- Drives a pool robot's right rear wheel forward, and lets it go in reverse.
- Datum: the wheel's axis; axial zero on the inner face of the ring gear that carries this part.
- Ring gear: a 6 mm post, 33.6 mm from the axis. Its web ends at 10.5 axially.
- Wheel: nine inward teeth, 2.4 mm thick, from radius 40 out to the rim at 43.9, starting at 12.1 axially. In drive, the middle of the loaded tooth lies 36.5 degrees round from the post. A rib of the wheel passes at 18.5.
- Spring: 0.45 N, 3.8 mm inside diameter, pushing outward 11 mm from the post.
- Load: 7.2 N m in a stall, about 170 N on the tooth.
- In reverse every tooth must push it inward and pass.
- Sandy pool water, no grease. 30,000 a year.

The drive load should hold the pawl in, since 0.45 N of spring can't. The arm runs from the post to the corner between tooth and rim. There the tooth's reaction turns the pawl outward, so more torque seats it harder. In reverse the teeth meet its sloping back and tip it inward.

The tip bears on the tooth over about 3.7 x 5.9 mm, so 170 N gives 8 MPa. The post sees about 1.27 times the tooth force, 217 N, because the rim pushes back too. Along an arm of 3.6 x 7.3 mm that is also about 8 MPa.

Acetal suits this: it slides wet without grease and doesn't rust. It is injection moulded, parted through the middle of the small peg that holds the spring. The eye is 10.6 mm across with a 6.25 mm bore, loose enough to keep turning with fine sand about.

The part in CadQuery (millimetres):

```python
"""Pawl. Drawn about the wheel's axis, as it lies on its ring gear; its load turns it into the corner of tooth and rim."""

import math
import cadquery as cq

DRAFT = 0.6
FACE = 8
RATCHET_T = 2.4
DOG_TOP = 18
RING_WEB = 2.5
PAWL_AT = (27, 20)
PAWL_ANGLE = -52
PAWL_POST, PAWL_EYE, PAWL_T, PAWL_TIP_R = 6, 10.6, 3.6, 43.75
PAWL_Z = FACE + RING_WEB + 0.2
PAWL_MID = (PAWL_Z + DOG_TOP) / 2
PAWL_SPRING = {"wire": 0.35, "outer": 4.5, "active_coils": 8, "free_length": 13, "fitted_length": 11}  # 0.45 N
PAWL_SPRING_AT = 11

ON_PAWL = cq.Plane(
    origin=(*PAWL_AT, PAWL_MID),
    xDir=(math.cos(math.radians(PAWL_ANGLE)), math.sin(math.radians(PAWL_ANGLE)), 0),
    normal=(0, 0, 1),
)  # x runs from the pawl's post to its tip, y outward

height = DOG_TOP - PAWL_MID
wheel = cq.Workplane("XY", origin=(0, 0, PAWL_MID))

tip = (
    wheel.moveTo(0, RATCHET_T / 2 + 0.08)
    .lineTo(50, RATCHET_T / 2 + 0.08)
    .lineTo(50, 30)
    .lineTo(0, 30)
    .close()
    .extrude(height, taper=DRAFT)
    .intersect(cq.Workplane("XY", origin=(0, 0, PAWL_MID)).circle(PAWL_TIP_R).extrude(height, taper=DRAFT))
)
eye = cq.Workplane(ON_PAWL).circle(PAWL_EYE / 2).extrude(height, taper=DRAFT)
upper = (
    cq.Workplane(ON_PAWL)
    .center(15, 0)
    .rect(30, PAWL_T)
    .extrude(height, taper=DRAFT)
    .intersect(tip)
    .union(eye)
)
pawl = upper.union(upper.mirror("XY", (0, 0, PAWL_MID)))

# holds the spring
spring_peg = (
    cq.Workplane(cq.Plane(ON_PAWL.toWorldCoords((PAWL_SPRING_AT, 0, 0)), ON_PAWL.xDir, ON_PAWL.yDir * -1))
    .circle((PAWL_SPRING["outer"] - 2 * PAWL_SPRING["wire"] - 0.1) / 2)
    .extrude(PAWL_T / 2 + 2.5, taper=3)
)
post_hole = cq.Workplane("XY", origin=(*PAWL_AT, PAWL_Z - 1)).circle((PAWL_POST + 0.25) / 2).extrude(10)

result = pawl.union(spring_peg).cut(post_hole)
```
